An owner on a ladder clamps and frees the tilt of a solar flood light with this, by finger and thumb, perhaps in gloves. Two go on each lamp, so 100,000 a year.

Datum: the face that bears on the cap below, z outward.
- The cap's top is flat over 18 mm across, with a 6.4 mm hole.
- The thread in the lamp's body is M6. It starts at z -8.5, is 12 mm long, and its hole is blind at z -22.
- The screw is a stainless ISO 4017 M6 x 20 bolt. Its head is 10 mm across flats and 4 mm high, and it must never turn or pull out in this part.
- Tightening takes at least 0.3 N m and clamps with about 150 N.
- The carton leaves 25 mm beyond the cap.

It is exposed to sun, rain and frost.

Moulding the grip round the bolt's head settles turning and pull-out together: the hexagon keys it, and plastic closes over both ends. A pressed-in bolt could work loose. Glass-filled nylon, PA6-GF30, is stiff enough for a wall of only 1.5 mm at the hexagon's corners.

The head sits 1.2 mm above the bearing face, so the shank stands out 18.8 mm. That puts 10.3 mm of it below the start of the thread, with 3.2 mm free before the blind end.

The grip is 18.8 mm across its ribs and 9 mm high, well inside the carton's 25. At that size 0.3 N m takes 32 N at the rim, which fingers can give. Twenty-eight small ribs run along the pull of the mould and stop wet fingers from slipping. Below them a neck 14.4 mm across and 2 mm high lifts the grip off the cap. A recess 2.6 mm deep in the front saves plastic, and its domed floor covers the bolt's head.

CAD program (CadQuery, mm):

```python
"""Knob. Origin on the face that bears on the cap. Moulded over the head of its bolt."""

import math
import cadquery as cq

KNOB_L, KNOB_R, KNOB_NECK, KNOB_RIBS, RECESS_R, RECESS_H = 9, 8.8, 2, 28, 6.4, 2.6
BOLT_L, BOLT_SEAT = 20, 1.2  # ISO 4017 M6


def make_knob_bolt():
    head = cq.Workplane("XY").polygon(6, 10 / math.cos(math.pi / 6)).extrude(4)
    shank = cq.Workplane("XY").circle(3).extrude(-BOLT_L)
    return head.union(shank)


floor = KNOB_L - RECESS_H
dome_r = ((RECESS_R - 1.4) ** 2 + 1.2**2) / (2 * 1.2)
dome_a = math.asin((RECESS_R - 1.4) / dome_r) / 2  # to the middle of the arc

knob = (
    cq.Workplane("XZ")
    .polyline([
        (0, 0),
        (7.2, 0),
        (7.4, KNOB_NECK),
        (KNOB_R, KNOB_NECK),
        (KNOB_R - 0.15, KNOB_L),
        (RECESS_R, KNOB_L),
        (RECESS_R - 0.2, floor),
        (RECESS_R - 1.4, floor),
    ])
    .threePointArc(
        (dome_r * math.sin(dome_a), floor + 1.2 - dome_r * (1 - math.cos(dome_a))),
        (0, floor + 1.2),
    )
    .close()
    .revolve(360, (0, 0), (0, 1))
    .faces(">Z")
    .edges()
    .fillet(0.6)
)

ribs = (
    cq.Workplane("XY", origin=(0, 0, KNOB_NECK))
    .polarArray(KNOB_R - 0.15, 0, 360, KNOB_RIBS)
    .eachpoint(cq.Solid.makeCone(0.75, 0.6, KNOB_L - KNOB_NECK - 0.8), useLocalCoordinates=True)
)

result = knob.union(ribs).cut(make_knob_bolt().translate((0, 0, BOLT_SEAT)))
```
